This plate is the upper jaw that clamps a quadcopter's four arms, and the floor under its bare circuit boards. Sizes in mm; x runs to the tail, y = 0 is the centre line.

- Arms lie beneath, on axes from (-63, 0) at ±106° and (-21, 0) at ±47°; they are 14 and 13.2 wide where the clamp may end, 48 and 50 out.
- M3 arm screws from below: (-70.6, ±26.4), (-73.6, ±37.0), (-15.4, ±10.5), (5.9, ±28.9), (-63, 0), (-18, 0). Their threads must stay with this plate.
- Flight boards: 30.5 (M3) and 20 (M2) squares about (-63, 0). Their screws come from below, and the front arms are notched for the heads.
- Transmitter: 30.5 square about (32.5, 0) or 20 square about (36, 0).
- M3 deck posts: (-25, ±15.5), (67, ±10.5).
- Side walls: tabs 5 x 2 at (-1.0, ±14.2) and (54.4, ±11.2), turned 3.1° toward the centre line at the tail.
- Worst load: 70 N up at a rear arm's clamp edge.
- Outdoors; 500 a year, low cost.

Bare boards and a low price point to phenolic laminate: it insulates and routes from flat sheet in one setting. The rear lobe sets the thickness. Its edge takes 70 N, 10.5 mm outside the outer screw, so 735 N·mm acts on about 10 mm of sheet beside the hole. At 3 mm that is 49 MPa, against 100 MPa or more for the material.

Each arm screw gets a 4.2 mm hole for a press nut with a 2.5 mm shank, which fits within the sheet. The nut's flange sits on top, so the screw pulls it down onto the plate.

The four lobes end flush with the arms' flanks, and the outline draws in between them to save weight. The transmitter's M3 holes are short slots, which allow for boards drilled a little wide. The tab slots are 5.1 x 2.3 mm, because the sheet of the walls can run 0.2 mm thick. The cutter's reliefs lie in their long sides, so the ends stay flat. In the rear half, two slots take common 2.5 mm cable ties and a 4.2 mm hole passes a lead. The four 2.2 mm tie holes near the edge are too small for such a tie, which measures 2.7 mm corner to corner; they take thin lacing cord.

The model, in FreeCAD:

```python
"""Middle plate."""

import math
import FreeCAD as App
import Part
from FreeCAD import Vector

M3_HOLE = 3.2
M2_HOLE = 2.2
NUT_HOLE = 4.2
MIDDLE_T = 3
FRONT_HUB = -63
FRONT_HEADING = 106
REAR_HUB = -21
REAR_HEADING = 47
FRONT_HUB_SCREW, REAR_HUB_SCREW = 0, 3  # behind each hub, where the two roots back the screw's head and nut
FRONT_FLANK = [(24, 9, 40), (72, 5, 300)]  # along the arm, half width, corner radius
REAR_FLANK = [(20, 8, 40), (95, 4.5, 900)]
FRONT_BOLTS = [(27.5, 0), (38.5, 0)]  # along and across the arm
REAR_BOLTS = [(11.5, 3), (39.5, 0)]  # the inner hole lies off the arm's axis
FRONT_LOBE, REAR_LOBE = 48, 50  # how far the clamping plates cover each arm
MID_POST = (-25, 15.5)
TAIL_POST = (67, 10.5)
STACK_M3, STACK_M2 = 30.5, 20
VTX_X, VTX_WIDEST = 32.5, 32.5  # for a board of up to 37 x 37 on 3 mm spacers
SMALL_VTX_X = 36  # for a board of up to 30 x 30
MIDDLE_NOSE = [(-82.5, 0, 0), (-82.5, 19, 6), (-80, 25, 10)]
MIDDLE_WAIST = [(-61, 23.5, 3), (-44, 21, 3), (-40, 17, 3), (-28.5, 17, 3), (-24.5, 19.5, 3.5), (-18, 17, 2)]
MIDDLE_TAIL = [(10, 23.5, 4), (28, 15.5, 10), (42.5, 15.5, 3), (46, 19.5, 3), (53, 18.5, 4), (57.5, 21, 3), (61, 16, 4), (71, 14, 4), (71, 0, 0)]
LOBE_R = 1.5
STRAP_WINDOW = (-38.5, 5.5, 19, 1.5)  # x, length, width, corner radius
TIE_HOLES, LEAD_HOLE, LEAD_HOLE_D = [(8, 17), (57, 17)], (17.5, 7.5), NUT_HOLE
TIE_SLOT = (50.5, 6, 5)  # x, y, length
TAB = 5
TAB_PLAY = 0.1
SLOT_RELIEF = 0.8
SHEET_OVER = 0.2  # the laminate is sold up to this much over its thickness, and the slots are wider by it
SIDE_T = 2
ARCH_TO = 77
SIDE_LOWER_TABS = [24, ARCH_TO + TAB / 2]
SIDES = (-1, 1)
SIDE_HEADING = math.degrees(math.atan2(TAIL_POST[1] - MID_POST[1], TAIL_POST[0] - MID_POST[0]))


def along(origin, heading, u, v=0):
    """The point u along a heading from origin, and v to the left of it."""
    c, s = math.cos(math.radians(heading)), math.sin(math.radians(heading))
    return origin[0] + u * c - v * s, origin[1] + u * s + v * c


def pairs(*points):
    """Each point on both sides of the centre line."""
    return [(x, side * y) for x, y in points for side in SIDES]


def square(x, pitch):
    return pairs((x - pitch / 2, pitch / 2), (x + pitch / 2, pitch / 2))


def both_halves(half):
    return half + [(x, -y, r) for x, y, r in reversed(half) if y]


def line(a, b):
    return Part.LineSegment(a, b).toShape()


def arc(a, b, c):
    return Part.Arc(a, b, c).toShape()


def profile(corners):
    """A closed wire through corners (x, y, radius)."""
    points = [Vector(x, y, 0) for x, y, _ in corners]
    bends = []  # start, middle and end of each corner's arc
    for i, p in enumerate(points):
        r = corners[i][2]
        if not r:
            bends.append((p, p, p))
            continue
        back = (points[i - 1] - p).normalize()
        ahead = (points[(i + 1) % len(points)] - p).normalize()
        half = back.getAngle(ahead) / 2
        reach = r / math.tan(half)
        middle = p + (back + ahead).normalize() * (r / math.sin(half) - r)
        bends.append((p + back * reach, middle, p + ahead * reach))
    edges = []
    for i, (start, middle, end) in enumerate(bends):
        edges.append(line(bends[i - 1][2], start))
        if corners[i][2]:
            edges.append(arc(start, middle, end))
    return Part.Wire(edges)


def half_width(flank, u):
    (u0, w0, _), (u1, w1, _) = flank
    return w0 + (w1 - w0) * (u - u0) / (u1 - u0)


def lobe(hub, heading, flank, length):
    """The two corners where a clamping plate ends on an arm, flush with its flanks."""
    return [(*along((hub, 0), heading, length, side * half_width(flank, length)), LOBE_R) for side in (1, -1)]


FRONT_CORNERS = lobe(FRONT_HUB, FRONT_HEADING, FRONT_FLANK, FRONT_LOBE)
REAR_CORNERS = lobe(REAR_HUB, REAR_HEADING, REAR_FLANK, REAR_LOBE)
CLAMP_BOLTS = [
    *pairs(*(along((FRONT_HUB, 0), FRONT_HEADING, *b) for b in FRONT_BOLTS)),
    *pairs(*(along((REAR_HUB, 0), REAR_HEADING, *b) for b in REAR_BOLTS)),
    (FRONT_HUB + FRONT_HUB_SCREW, 0),
    (REAR_HUB + REAR_HUB_SCREW, 0),
]
SHORT_POSTS = pairs(MID_POST, TAIL_POST)


def holes(points, diameter):
    return [Part.Wire([Part.Circle(Vector(x, y, 0), Vector(0, 0, 1), diameter / 2).toShape()]) for x, y in points]


def long_hole(start, end, width):
    """A slot with round ends centred on start and end."""
    a, b = Vector(*start, 0), Vector(*end, 0)
    u = (b - a).normalize() * (width / 2)
    v = Vector(-u.y, u.x, 0)
    return Part.Wire([line(a - v, b - v), arc(b - v, b + u, b + v), line(b + v, a + v), arc(a + v, a - u, a - v)])


def tab_slot(thickness):
    """A slot for a tab; the cutter's reliefs lie in its long sides, so that its ends are flat."""
    length, width = TAB + TAB_PLAY, thickness + SHEET_OVER + TAB_PLAY
    x, y, r = length / 2, width / 2, SLOT_RELIEF
    return Part.Wire([
        line(Vector(x, -y, 0), Vector(x, y, 0)),
        arc(Vector(x, y, 0), Vector(x - r, y + r, 0), Vector(x - 2 * r, y, 0)),
        line(Vector(x - 2 * r, y, 0), Vector(-x + 2 * r, y, 0)),
        arc(Vector(-x + 2 * r, y, 0), Vector(-x + r, y + r, 0), Vector(-x, y, 0)),
        line(Vector(-x, y, 0), Vector(-x, -y, 0)),
        arc(Vector(-x, -y, 0), Vector(-x + r, -y - r, 0), Vector(-x + 2 * r, -y, 0)),
        line(Vector(-x + 2 * r, -y, 0), Vector(x - 2 * r, -y, 0)),
        arc(Vector(x - 2 * r, -y, 0), Vector(x - r, -y - r, 0), Vector(x, -y, 0)),
    ])


def side_tab_slots(tabs):
    slots = []
    for x, y in pairs(*(along(MID_POST, SIDE_HEADING, u) for u in tabs)):
        slot = tab_slot(SIDE_T)
        heading = SIDE_HEADING if y > 0 else -SIDE_HEADING
        slot.Placement = App.Placement(Vector(x, y, 0), App.Rotation(Vector(0, 0, 1), heading))
        slots.append(slot)
    return slots


wires = [profile(both_halves(MIDDLE_NOSE + FRONT_CORNERS + MIDDLE_WAIST + REAR_CORNERS + MIDDLE_TAIL))]
wires += holes(CLAMP_BOLTS, NUT_HOLE)
wires += holes(SHORT_POSTS + square(FRONT_HUB, STACK_M3), M3_HOLE)
for start, end in zip(square(VTX_X, STACK_M3), square(VTX_X, VTX_WIDEST)):
    wires.append(long_hole(start, end, M3_HOLE))
wires += holes(square(FRONT_HUB, STACK_M2) + square(SMALL_VTX_X, STACK_M2) + pairs(*TIE_HOLES), M2_HOLE)
wires += holes([LEAD_HOLE], LEAD_HOLE_D)
for x, y in pairs(TIE_SLOT[:2]):
    reach = (TIE_SLOT[2] - M2_HOLE) / 2
    wires.append(long_hole((x, y - reach), (x, y + reach), M2_HOLE))
window_x, window_l, window_w, window_r = STRAP_WINDOW
wires.append(profile([
    (window_x - window_l / 2, -window_w / 2, window_r),
    (window_x + window_l / 2, -window_w / 2, window_r),
    (window_x + window_l / 2, window_w / 2, window_r),
    (window_x - window_l / 2, window_w / 2, window_r),
]))
wires += side_tab_slots(SIDE_LOWER_TABS)

plate = Part.makeFace(wires, "Part::FaceMakerBullseye").extrude(Vector(0, 0, MIDDLE_T))

result = plate
Part.show(result)
```
